A vehicle's two doors hang on eight brackets, and each bracket's height has to be set within 0 to 4 mm to take up the error of a welded frame. Each bracket stands on a tube 30 mm wide, held by one upright M6 screw, and its foot is flat from 14 mm inboard of the screw to 24 mm outboard. The four upper feet are 128 mm wide, the lower ones 30 mm. Under the lower ones a 3 mm sheet flange lies on the tube, and a sponge seal stands 5.5 mm above it, from 35 mm outboard of the screw. The fitter works from outside, and must be able to change the height with the screw slackened but not taken out; 320 places have to be filled a year.

A loose washer would mean taking the screw out each time. A plate with an open slot slides in from outside instead, slot first, round the slackened screw. At the lower four it is tipped in over the seal: the bracket is lifted 4 mm more than the plate is thick, and even the thickest plate leaves the screw two turns in its thread.

The slot is 8 mm wide, 1 mm more than the screw on each side, and ends 4 mm beyond its axis, so the plate stops in the right place by itself. The plate is 36 × 26 mm: it supports nearly all of the foot's flat that lies over the tube, stops short of the bracket's bend, and stays 2 mm inside the tube's edges.

The usual thickness is 2 mm, the middle of the range; thinner and thicker ones are cut from other sheets to the same outline. It is 5052, like the sheet parts round it, so no steel edge rusts in the joint. After laser cutting the shims are tumbled, because a burr would tilt the bracket.

The model, in FreeCAD:

```python
"""Door shim. Its slot opens to -x, so it slides in under a bracket whose screw is only slackened."""

import FreeCAD as App
import Part
from FreeCAD import Vector

BAR = 30
DOOR_SHIM_T = 2  # a door bracket floats 2 each way on its stub, and its shim is chosen from 0 to 4


def oblong(w, h, r, thickness, at):
    box = Part.makeBox(w, h, thickness, at - Vector(w / 2, h / 2, 0))
    corners = [e for e in box.Edges if e.BoundBox.ZLength > thickness / 2]
    return box.makeFillet(r, corners)


plate = oblong(36, BAR - 4, 2, DOOR_SHIM_T, Vector(4, 0, 0))
slot = oblong(30, 8, 3.9, DOOR_SHIM_T, Vector(-11, 0, 0))

result = plate.cut(slot)
Part.show(result)
```
